Owners take the robot's filter out every week, so its lid has to open with a fingertip and shut tight without tools. x is forward and y left from the robot's centre, z up from the floor.

The filter well is open at the top, x -143 to -85, y -72 to 38, with a flat rim at z 63.4. On the left the rim is taken by a fixed cover from y 39 on. The filter's frame lies at z 58 and must not lift; its rear bar runs along x -141 to -138.8, its front bar along x -89.2 to -87. In the middle its pull tab stands up to z 62.9. Lugs on the bin's lid, 4 mm thick, end at y -64 and 30; their tops, at z 65.3, run from x -82.7 to -77.4. From them two 2 mm pins point inward by 4 mm, at x -80, z 62.6. The door turns up by 90 degrees.

Ribs overhead begin at z 65.7. A foam strip will be glued under the door. The fan pulls 600 Pa below it. Number a year: 500,000.

Only 2.3 mm is free between rim and ribs, so the door is a flat plate 1.8 mm thick, z 63.4 to 65.2. Polycarbonate stays stiff and tough at that thickness. Under 600 Pa it sags by about 0.1 mm over 62 mm, and the same suction holds it shut.

The plate overlaps the well's rim by about 2 mm at the rear and right. On the left it ends at y 38.7, just short of the fixed cover. At the front, two barrels of 5.2 mm turn on the pins between the lugs. Side cores form their 2.15 mm holes.

Beyond the barrels the plate's front edge, at x -84.2, runs close behind the lugs. An edge 1 mm further forward would pass the pins' axis at 3.2 mm, but the lugs' top rear corner lies 3.8 mm from that axis, so they would meet after about 13 degrees. At x -84.2 the edge passes the lugs with about 0.5 mm to spare, so the door opens fully, and it still covers the well's front rim by 0.8 mm.

At the rear a tab 15 mm wide stands out by 4.5 mm for the fingertip. Two tongues, each 16 mm wide, hang from the plate to 0.3 mm above the filter's rear bar, so the filter's rear can't lift while the door is shut. The pull tab ends 0.5 mm below the plate, which alone would let the filter's front rise by about 1 mm. So two more such tongues, at x -88.8 to -87.4, end 0.3 mm above the front bar.

The part in OpenSCAD (millimetres):

```openscad
// Filter door.

$fn = 96;

DRAFT = 1.0;
LID_Z = 55.4;
LID_T = 2.6;
PLENUM_TOP = 63.4;
FILTER = [-143, -85, -72, 38];
FILTER_HINGE = [-80, 62.6];
FOAM_GAP = 2;
EPS = 0.01;

LID_TOP = LID_Z + LID_T;
FILTER_LUGS = [[FILTER[2] + 4, FILTER[2] + 8], [FILTER[3] - 8, FILTER[3] - 4]];

x = FILTER_HINGE[0];
z = FILTER_HINGE[1];
x0 = FILTER[0];
x1 = FILTER[1];
y0 = FILTER[2];
y1 = FILTER[3];
a = FILTER_LUGS[0][1];
b = FILTER_LUGS[1][0];

// A block that has its full size at z0, and narrows by the draft toward z1.
// rear rounds the corners at the lower x.
module pad(x0, x1, y0, y1, z0, z1, rear = 0) {
    h = abs(z1 - z0);
    inset = h * tan(DRAFT);
    w = x1 - x0 - rear;
    l = y1 - y0;
    translate([0, 0, z0])
        mirror([0, 0, z1 < z0 ? 1 : 0])
            hull() {
                translate([x1 - w / 2, (y0 + y1) / 2, 0])
                    linear_extrude(height = h, scale = [1 - 2 * inset / w, 1 - 2 * inset / l])
                        square([w, l], center = true);
                if (rear > 0)
                    for (y = [y0 + rear, y1 - rear])
                        translate([x0 + rear, y, 0])
                            cylinder(h = h, r1 = rear, r2 = rear - inset);
            }
}

// A rod on the hinge's axis, from y = p to y = q.
module rod(p, q, d) {
    translate([x, p, z])
        rotate([-90, 0, 0])
            cylinder(h = q - p, d = d);
}

module door() {
    difference() {
        union() {
            // its front edge swings clear of the lugs
            pad(x0 - 2.5, x1 + 0.8, y0 - 1.8, y1 + 0.7, PLENUM_TOP, z + 2.6, rear = 2);
            pad(x1, x, a + 0.3, b - 0.3, PLENUM_TOP, z + 2.6);
            pad(x0 - 7, x0, -45, -30, PLENUM_TOP, z + 2.6, rear = 3);

            rod(a + 0.3, a + 6, 5.2);
            rod(b - 6, b - 0.3, 5.2);
        }
        rod(a, a + 4.6, 2.15);
        rod(b - 4.6, b, 2.15);
    }

    // they hold the filter down by its rear and front bars
    for (bar = [x0 + FOAM_GAP + 0.4, x1 - FOAM_GAP - 1.8], y = [y0 + 20, y1 - 20])
        pad(bar, bar + 1.4, y - 8, y + 8, PLENUM_TOP + EPS, LID_TOP + 0.3);
}

door();
```
